Design the worm that moves one digit of a prosthetic hand and holds it when the current is off; the wheel must never turn it back.

The wheel has 30 teeth of module 0.5 on a 15.06 mm pitch circle, 10.45 mm from your axis. Along that axis, from the pitch point and positive toward the fingertip: a bush of 3 mm bore from 2.45 to 5.45; a bush of 5 mm bore from -7.3 to -4.8; a thrust bearing of 4 mm bore from -7.6 backward. The thread's room is 7.1 mm in diameter. Everything is fitted from behind, through the rear bush's 8 mm seat.

The gearhead's 2 mm shaft, 1.8 mm over its flat, ends at -8.5. It gives at most 0.17 N m and 375 rpm, and may carry almost no end load. The wheel pushes backward with 270 N in a grip and 880 N in a knock; a knock from the other side pushes forward as hard. Grease lubrication, 1000 pieces yearly.

Self-locking settles the thread. A single start on a 5.8 mm pitch diameter gives a 4.9° lead angle, below the friction angle of about 6.4° expected for greased steel.

The flanks slide under high pressure, so the worm is turned from 16MnCr5, case-hardened, ground on its journals and polished on its flanks. The thread is 6.8 mm across and 5.3 mm long, so it passes the rear bush's 8 mm seat at assembly.

Journals of 2.97 and 4.97 mm run in the two bushes. Behind them the shaft steps down to 3.98 mm for the thrust bearing. The step has 7 mm² of face, so a knock of 880 N presses it with about 126 MPa, and none of it reaches the gearhead's shaft. A forward knock goes from the thread's end to the front bush's face.

The motor's shaft slides into a bore with a matching flat, 3.2 mm deep, and is free to move lengthwise. The pilot hole goes on another 3 mm, to give the broach's chips room.

CAD program (CadQuery, mm):

```python
"""Worm."""

import math
import cadquery as cq

MODULE = 0.5
WORM_PITCH_D = 5.8
LEAD_ANGLE = math.degrees(math.asin(MODULE / WORM_PITCH_D))
LEAD = math.pi * MODULE / math.cos(math.radians(LEAD_ANGLE))
WORM_D, WORM_ROOT_D = WORM_PITCH_D + 2 * MODULE, WORM_PITCH_D - 2.5 * MODULE
NOSE_END = 5.2
THREAD_FRONT = 2.4
THREAD_BACK = -2.9
NECK_END = -4.7
SHOULDER = -7.6
TAIL_END = -11.4
NOSE_D = 3
NECK_D = 4.5
JOURNAL_D = 5
TAIL_D = 4
WORM_PLAY = 0.03
TAIL_PLAY = 0.02
SHAFT_D = 2
SHAFT_FLAT = 1.8
SHAFT_PLAY = 0.05
SHAFT_BORE_DEPTH = 3.2
CHIP_ROOM = 3
SHAFT_MOUTH_D = 2.6
SHAFT_PILOT_D = 2 * SHAFT_FLAT - SHAFT_D + SHAFT_PLAY
LEAD_IN = 0.3


def turn(points):
    """A turned shape from (diameter, height) points, about z."""
    return cq.Workplane("XZ").polyline([(d / 2, z) for d, z in points]).close().revolve(360, (0, 0, 0), (0, 1, 0))


def shaft(length, play=0):
    """The gearhead's shaft with its flat."""
    r = (SHAFT_D + play) / 2
    flat = SHAFT_FLAT - (SHAFT_D - play) / 2
    y = math.sqrt(r**2 - flat**2)
    return cq.Workplane("XY").moveTo(flat, -y).threePointArc((-r, 0), (flat, y)).close().extrude(length)


def make_worm():
    flank = math.tan(math.radians(20))
    gap = lambda r: LEAD / 4 + (r - WORM_PITCH_D / 2) * flank
    r0, r1, nose, journal, tail = WORM_ROOT_D / 2, WORM_D / 2 + 0.1, NOSE_D - WORM_PLAY, JOURNAL_D - WORM_PLAY, TAIL_D - TAIL_PLAY
    helix = cq.Wire.makeHelix(LEAD, LEAD, WORM_PITCH_D / 2)
    one_turn = (
        cq.Workplane("XZ")
        .polyline([(r0, -gap(r0)), (r1, -gap(r1)), (r1, gap(r1)), (r0, gap(r0))])
        .close()
        .sweep(cq.Workplane(obj=helix), isFrenet=True, transition="transformed", clean=False)
    )
    worm = turn([(0, THREAD_BACK), (WORM_D, THREAD_BACK), (WORM_D, THREAD_FRONT - LEAD_IN), (WORM_D - 2 * LEAD_IN, THREAD_FRONT), (0, THREAD_FRONT)])
    # the blank's seam lies opposite the ends of the thread's turns
    worm = worm.rotate((0, 0, 0), (0, 0, 1), 180)
    for k in range(-3, 2):
        worm = worm.cut(one_turn.translate((0, 0, k * LEAD)), clean=False)
    worm = worm.union(turn([(0, THREAD_FRONT), (nose, THREAD_FRONT), (nose, NOSE_END - 0.2), (nose - 0.4, NOSE_END), (0, NOSE_END)]))
    worm = worm.union(turn([(0, TAIL_END), (tail - 0.4, TAIL_END), (tail, TAIL_END + 0.2), (tail, SHOULDER), (journal, SHOULDER), (journal, NECK_END), (NECK_D, NECK_END), (NECK_D, THREAD_BACK), (0, THREAD_BACK)]))
    worm = worm.cut(shaft(SHAFT_BORE_DEPTH, SHAFT_PLAY).translate((0, 0, TAIL_END)))
    # the shaft's lead-in, and the pilot, which goes on for the broach's chips
    floor = TAIL_END + SHAFT_BORE_DEPTH + CHIP_ROOM
    return worm.cut(turn([(0, TAIL_END), (SHAFT_MOUTH_D, TAIL_END), (SHAFT_PILOT_D, TAIL_END + (SHAFT_MOUTH_D - SHAFT_PILOT_D) / 2), (SHAFT_PILOT_D, floor), (0, floor)]))


result = make_worm()
```
